Both rockers of a robot's suspension swing on this shaft, by up to ±4° as the floor rises and falls. It lies across the machine; distances count from the middle and are the same on both sides.

Bosses bored 20 hold it from 130 to 186.5, each with an M6 set screw at 162. Plastic bushes bored 20 run on it from 186.5 to 214.5. Clamp collars, 15 wide, sit from 214.7 to 229.7 and keep the rockers on. The space between the bosses is free.

Each rocker presses with 1.9 kN, jolts included, acting at 219, outside its own bushes. The bushes run dry. One per robot, 200 a year.

The load acts outside the bushes and so tries to tilt each boss. Two stub shafts would put that moment into the frame walls. One shaft right through lets the two sides balance each other, and lines up the bosses as well.

If it carried the whole moment alone, 1,900 N x 89 mm = 169 N m over 781 mm³ gives about 217 MPa. Hardened shafting takes that, and its ground surface suits plastic bushes that run dry.

The diameter is 19.96, which leaves 0.04 of play in the 20 mm bores. The length is 462, so each end stands 1.3 beyond its collar. A 1 mm chamfer leads it through the bushes. There are no steps, flats or grooves: set screws and collars grip the plain surface, and the bar only needs its ends turned before centreless grinding.

The part in CadQuery (millimetres):

```python
"""Pivot shaft."""

import cadquery as cq

PIVOT_D = 20
PIVOT_PLAY = 0.04
PIVOT_END = 231


def make_pivot_shaft():
    d = PIVOT_D - PIVOT_PLAY
    return (
        cq.Workplane("XY")
        .circle(d / 2)
        .extrude(PIVOT_END, both=True)
        .faces("<Z or >Z")
        .edges()
        .chamfer(1)
    )


result = make_pivot_shaft()
```
